A small air cylinder stops its piston on a soft ring at each end of the stroke, and one part should serve both ends: 3,000 a year.
- Rear seat: a recess 11 mm wide at its floor, 10.7 mm near its lip, 1.1 mm deep.
- Front seat: a spigot 8.0 mm at its root, 8.3 mm near its end, 1.1 mm high.
- The ring must hold the piston 0.9 mm off each seat's face.
- The piston's face is 12.6 mm wide, in a 12.7 mm bore. A 5.74 mm screw head at the rear and a 6.31 mm rod at the front pass through the middle.
- Energy: 0.04 J at every stop, 0.18 J in a rare mishap.
- Air at 6 bar arrives outside the ring and must start a 39 N load from rest.
- It lives in grease and dry air.

One ring fits both seats if it takes both their diameters: 11 mm outside for the recess, 8 mm inside for the spigot. At 2 mm thick it fills the 1.1 mm seat and stands 0.9 mm out. I mould it in TPU of 90 Shore A, which is elastic enough to snap past 0.3 mm of undercut and tough enough for repeated blows. I estimate that it gives 0.5 mm at 0.04 J and, since it stiffens as it is squeezed, 0.8 mm at 0.18 J. That leaves only 0.1 mm before the piston meets the seat's face, so both are to be tested.

A plain ring could fail at starting. With the piston resting on it, air would reach only the rim outside 11 mm. That is 31.6 mm², or 19 N at 6 bar, against a 39 N load. So each face has three radial vents, 1 mm wide and 0.4 mm deep, which also let the air in to the middle of the piston. Inward that gives 33 N at once, and the rest comes as air creeps under the ring's face, so this start is to be tested.

The vents on one face are turned 60 degrees from those on the other, so none lie back to back. Both faces work alike, and the ring can't be fitted the wrong way round.

The model, in CadQuery:

```python
"""Bumper. Alike on both faces, so that it goes in either way round."""

import cadquery as cq

BUMPER_ID, BUMPER_OD, BUMPER_T = 8, 11, 2
VENTS, VENT_W, VENT_DEPTH = 3, 1, 0.4

bumper = cq.Workplane("XY").circle(BUMPER_OD / 2).circle(BUMPER_ID / 2).extrude(BUMPER_T)
for z, turn in ((0, 0), (BUMPER_T, 180 / VENTS)):
    vents = (
        cq.Workplane("XY", origin=(0, 0, z))
        .polarArray(BUMPER_OD / 2, turn, 360, VENTS)
        .rect(BUMPER_OD / 2, VENT_W)
        .extrude(VENT_DEPTH, both=True)
    )
    bumper = bumper.cut(vents)

result = bumper
```
